- Covers the belt drive on one side of a pool robot. A dealer removes it to change the belt.
- Datum: midway between two axles, at their height, on the end faces of four fixing posts. x runs along the robot, w outward.
- Posts: 8 mm across at the tip, at x = ±93, y = ±8.5, with pilot holes for 4.2 x 13 mm screws.
- The left and right pairs of posts each shift by up to 1 mm along x when the belt is tensioned.
- Axle ends: 8 mm across, at x = ±155, reaching w = 10.
- Belt: runs round both axles with an outer radius of 29.7 mm. Its edge reaches w = 5.2.
- Pulleys: turn with the axles inside the belt, 55 mm across. Their outer faces reach w = 5.4; their hubs and clips, up to 14 mm across, reach w = 7.4.
- It meets pool walls and is handled at the poolside: knocks, sun, chlorine.
- 40,000 a year.

Nothing turning may touch the cover, and the posts don't stay put. Those two points set its shape.

It is a shallow round-ended tray, 368 x 58 mm, with 2.6 mm walls, moulded in ASA for the sun. The rim stands at w = 6.8, which leaves 1.4 mm to the pulleys, whose teeth turn right behind it. Just outside the belt's edge, at w = 5.8, it would clear them by only 0.4 mm, and a moulding this long can warp by more. An outer edge rounded to 8 mm slides along walls without catching.

A groove of 328 x 21 mm, 1.8 mm deep, runs along the face. The skin follows it inside, so the wall stays even, and 1.1 mm is left to the axle ends.

Two screws hold it, on the upper posts, with their heads sunk deep in tubular bosses. The lower posts enter two sockets that locate the cover while it is screwed on. Holes and sockets are all 2 mm longer along x, so the cover fits at any belt tension. It draws without slides.

The part in CadQuery (millimetres):

```python
"""Side cover. z runs outward like w, but z = 0 is at the rim, w = 6.8."""

import math
import cadquery as cq

WALL = 2.6  # large mouldings
THIN = 2.2  # small mouldings, lips and bosses
DRAFT = 1.0
LEAST_DRAFT = 0.6  # bores, ribs and deep walls
LEAD = 0.5  # lead-in chamfers
AXLE_X = 155
TENSION = 1
COVER_Y, COVER_R, COVER_H, COVER_EDGE = 190.8, 29, 8.7, 8  # the rim stands 1.4 clear of the pulleys
GROOVE_L, GROOVE_W, GROOVE_R, GROOVE_DEEP = 328, 21, 10, 1.8
POST_X, POST_UP, POST_Y = 93, 8.5, 184


def lean(height, degrees=DRAFT):
    return abs(height) * math.tan(math.radians(degrees))


def pad(length, width, z0, z1, r, draft=DRAFT):
    """A block that has these sides at z0 and narrows toward z1."""
    inset = lean(z1 - z0, draft)
    start = cq.Sketch().rect(length, width).vertices().fillet(r)
    end = cq.Sketch().rect(length - 2 * inset, width - 2 * inset).vertices().fillet(r - inset)
    return (
        cq.Workplane("XY")
        .placeSketch(start, end.moved(cq.Location(cq.Vector(0, 0, z1 - z0))))
        .loft(ruled=True)
        .translate((0, 0, z0))
    )


def boss(x, y, z0, z1, d, long, draft=DRAFT, mouth=0):
    """A drafted boss or core pin, d across at z0, that narrows toward z1. mouth: a lead-in at z0; long: drawn out along x."""
    way = math.copysign(1, z1 - z0)
    steps = [(z0, d + 2 * mouth), (z0 + way * mouth, d)] if mouth else [(z0, d)]
    steps.append((z1, d - 2 * lean(z1 - z0, draft)))
    pin = cq.Workplane("XY", origin=(x, y, z0))
    for z, across in steps:
        pin = pin.workplane(offset=z - pin.plane.origin.z).slot2D(long + across, across)
    return pin.loft(ruled=True)


length = 2 * AXLE_X
floor = POST_Y - COVER_Y

cover = boss(0, 0, 0, COVER_H, 2 * COVER_R, length, 2).faces(">Z").edges().fillet(COVER_EDGE)
room = (
    boss(0, 0, -1, COVER_H - WALL, 2 * (COVER_R - WALL), length, 2)
    .faces(">Z")
    .edges()
    .fillet(COVER_EDGE - WALL)
    .cut(pad(GROOVE_L + 2, GROOVE_W + 2, COVER_H - WALL, COVER_H - WALL - GROOVE_DEEP, GROOVE_R + 1, 55))
)
cover = cover.cut(room)

for x in (-POST_X, POST_X):
    cover = cover.union(boss(x, POST_UP, COVER_H - 2, floor, 12.8, 2 * TENSION))
    cover = cover.union(boss(x, -POST_UP, COVER_H - 2, floor - 4, 11.4, 2 * TENSION, LEAST_DRAFT))  # a socket locates the cover on the lower post

cover = cover.cut(pad(GROOVE_L, GROOVE_W, COVER_H, COVER_H - GROOVE_DEEP, GROOVE_R, 55))  # the long groove

for x in (-POST_X, POST_X):
    cover = cover.cut(boss(x, POST_UP, COVER_H + 1, floor + THIN, 8.8, 2 * TENSION))
    cover = cover.cut(boss(x, POST_UP, floor + 3, floor - 1, 4.7, 2 * TENSION))
    cover = cover.cut(boss(x, -POST_UP, floor - 4, COVER_H - WALL - GROOVE_DEEP - 0.2, 8.3, 2 * TENSION, LEAST_DRAFT, mouth=LEAD))

result = cover
```
